A robot's track frame is bolted to its hull at a fixed distance, and this part keeps that distance at four points on each side.

Requirements, measured outward from the hull wall:
- An M8 stud stands 11.8 mm out of the wall at each point.
- The frame's side plate is 4 mm thick and begins at 28 mm. That gap is set by a bearing housing clamped beside it, so the length must match.
- From the far side an M8 screw or stud comes through the plate and reaches 12 mm into the gap.
- It must be tightened on its stud before the plate goes on.
- Worst load, in a 2 g jolt: 600 N upward, 67 mm from the wall, on one pair of points set 48 mm apart in height.
- Grain dust; painted steel on both sides.
- 240 a year.

The jolt tries to lever the frame off the wall: 600 × 67 / 48 = about 840 N of pull or push at each point of the pair. Both ends also carry an M8 thread, so a round bar tapped right through does the job.

It is 28 mm long. Stud and screw take up 11.8 + 12 = 23.8 mm, so they can't meet inside. The diameter is 25 mm, which gives each end a broad ring to stand on, and 840 N on that ring is only about 2 MPa.

Two flats, 22 mm apart and 10 mm long, take a spanner at the outer end, clear of the wall.

I face, drill and tap it from 6061-T6 bar, mill the flats and anodise it. The edges have 0.5 mm chamfers.

The part in CadQuery (millimetres):

```python
"""Track standoff."""

import cadquery as cq

SIDES = (-1, 1)  # the two flats, toward -y and +y
LEAD = 0.5  # lead-in chamfer
HULL_HALF = 150
TRACK_X = 217
FRAME_GAP = 70  # between the two plates
INNER_T = 4
OUTER_X = TRACK_X + 35
INNER_X = OUTER_X - FRAME_GAP - INNER_T
STANDOFF_D, STANDOFF_L, STANDOFF_FLATS = 25, INNER_X - HULL_HALF, (22, 10)

result = (
    cq.Workplane("XY")
    .circle(STANDOFF_D / 2)
    .extrude(STANDOFF_L)
    .edges("%CIRCLE")
    .chamfer(LEAD)
    .faces(">Z")
    .workplane(origin=(0, 0, STANDOFF_L))
    .hole(8)
    .pushPoints([(0, k * (STANDOFF_FLATS[0] + STANDOFF_D) / 2) for k in SIDES])  # for a spanner
    .rect(STANDOFF_D, STANDOFF_D)
    .cutBlind(-STANDOFF_FLATS[1])
)
```
